This shaft takes 36 N m at 1,200 rpm from a belt pulley to a snow impeller and passes part of it on to a worm; 200 are needed a year, for wet and salty work. From the rear face of the drum's back wall, rearward, a 20 mm bearing ring spans 2 to 33 mm and the pulley's hub 53 to 90, with a belt pull of about 620 N at 80; forward, the impeller's hub is cross-pinned at 45 and 67, the lip of the worm case's oil seal runs on the shaft between 253 and 260, a 20 mm bearing spans 260 to 272, a 20 mm thrust bearing 277 to 287, the worm with its 15 mm bore 287 to 365, and a 15 mm bearing 365 to 374. The worm's rear end has a counterbore 21 mm wide and 4 deep, and the welded drum may stand a little fore or aft of the worm's case.

Bending behind the drum is the main load. The belt pulls 620 N about 65 mm from the rear bearing's middle, which is 40 N m. About 31 are left at the first pin hole, which halves the section modulus to 385 mm³: 82 MPa, which C45 bears in rotation.

The shaft is 463 mm long. The rear 50 mm are turned to 19.96 so that the pulley slides on and the bearing passes over. At the front it steps down to 15 mm for worm and bearing. The step lies 1.5 mm inside the worm's counterbore and touches nothing, so the shaft can take up the drum's error in length. A 1 mm radius eases it.

A 6 mm keyway drives from the pulley and a 5 mm one drives the worm. Two 6 mm cross holes take the impeller's pins, and an M8 thread in the rear end holds the pulley. All bearing seats are turned in one chucking, and the shaft is zinc plated with masking. The oil seal's track is ground without spiral marks, to Ra 0.2 to 0.8 µm, and is masked too, or the seal would leak.

The model, in FreeCAD:

```python
"""Impeller shaft. z runs forward along its axis; the rear face of the drum's back wall lies at z = 645."""

import math
import FreeCAD as App
import Part
from FreeCAD import Vector

WHEEL_W = 60
ROCKER_PLAY = 2
BEAM_W = 96
HEAD_BELT_X = 565
RIM_W = 20
AUGER_AT = (970, 180)
DRUM_X = 645
OVAL_RING = (2.3, 33.3)
SHAFT_D, WORM_BORE = 20, 15
PINS_X = (690, 712)
WORM_X = (-38, 40)
KEYS = {5: (5, 3), 6: (6, 3.5), 8: (7, 4)}  # DIN 6885: width: height, depth in the shaft
BEARINGS = {6002: (15, 32, 9, 20.4), 6004: (20, 42, 12, 27)}  # bore, outside, width, inner ring


def sin(angle):
    return math.sin(math.radians(angle))


def cos(angle):
    return math.cos(math.radians(angle))


def polar(radius, angle, centre=(0, 0)):
    return (centre[0] + radius * cos(angle), centre[1] + radius * sin(angle))


def rod(start, way, diameter, length):
    return Part.makeCylinder(diameter / 2, length, start, way)


def chamfered(profile):
    """Corners (r, z) of a turned section; (r, z, c) is broken by c."""
    out = []
    for before, corner, after in zip(profile[-1:] + profile, profile, profile[1:] + profile[:1]):
        for other in (before, after) if len(corner) > 2 else ():
            share = corner[2] / math.dist(corner[:2], other[:2])
            out.append((corner[0] + (other[0] - corner[0]) * share, corner[1] + (other[1] - corner[1]) * share))
        out += [corner] * (len(corner) == 2)
    return out


def turn(profile):
    """Revolves a section (r, z) about the z axis."""
    points = [Vector(r, 0, z) for r, z in chamfered(profile)]
    face = Part.Face(Part.makePolygon(points + points[:1]))
    return face.revolve(Vector(0, 0, 0), Vector(0, 0, 1), 360)


def shaft_keyway(diameter, width, length, middle):
    """On the +x side of a shaft along z."""
    x, r = diameter / 2 - KEYS[width][1], width / 2
    low, high = middle - length / 2 + r, middle + length / 2 - r
    edges = [
        Part.LineSegment(Vector(x, -r, low), Vector(x, -r, high)).toShape(),
        Part.Arc(Vector(x, -r, high), Vector(x, 0, high + r), Vector(x, r, high)).toShape(),
        Part.LineSegment(Vector(x, r, high), Vector(x, r, low)).toShape(),
        Part.Arc(Vector(x, r, low), Vector(x, 0, low - r), Vector(x, -r, low)).toShape(),
    ]
    return Part.Face(Part.Wire(edges)).extrude(Vector(width, 0, 0))


ROCKER_Y = BEAM_W / 2 + ROCKER_PLAY
SPACERS = {"Roller spacer": ROCKER_Y - WHEEL_W / 2}  # a roller spacer also stands in front of the impeller pulley
PULLEY_HUB = (HEAD_BELT_X - RIM_W / 2, DRUM_X - OVAL_RING[1] - SPACERS["Roller spacer"])
SHAFT_START, SHAFT_STEP, SHAFT_END = PULLEY_HUB[0] + 1, AUGER_AT[0] + WORM_X[0] + 1.5, AUGER_AT[0] + WORM_X[1] + BEARINGS[6002][2]
STEP_R = 1  # the step lies in the worm's counterbore, and floats there for the welded head's scatter
PULLEY_SEAT, PULLEY_SEAT_L = SHAFT_D - 0.04, 50  # the pulley slides on, and the rear bearing passes over it
IMPELLER_SHAFT = [(0, SHAFT_START + 22), (4, SHAFT_START + 22), (4, SHAFT_START), (PULLEY_SEAT / 2, SHAFT_START, 1), (PULLEY_SEAT / 2, SHAFT_START + PULLEY_SEAT_L),
                  (SHAFT_D / 2, SHAFT_START + PULLEY_SEAT_L), (SHAFT_D / 2, SHAFT_STEP, 1), (WORM_BORE / 2, SHAFT_STEP), (WORM_BORE / 2, SHAFT_END, 1), (0, SHAFT_END)]  # M8 in the rear end
PULLEY_KEY = (28, sum(PULLEY_HUB) / 2 + 1)
WORM_KEY = (25, AUGER_AT[0])
PIN_WAY = Vector(cos(45), sin(45), 0)

shaft = turn(IMPELLER_SHAFT)
step = [e for e in shaft.Edges if isinstance(e.Curve, Part.Circle)
        and abs(e.Curve.Radius - WORM_BORE / 2) < 0.01 and abs(e.CenterOfMass.z - SHAFT_STEP) < 0.1]
shaft = shaft.makeFillet(STEP_R, step)
shaft = shaft.cut(shaft_keyway(SHAFT_D, 6, *PULLEY_KEY))
shaft = shaft.cut(shaft_keyway(WORM_BORE, 5, *WORM_KEY))
for z in PINS_X:
    shaft = shaft.cut(rod(Vector(*polar(-SHAFT_D, 45), z), PIN_WAY, 6, 2 * SHAFT_D))

result = shaft
Part.show(result)
```
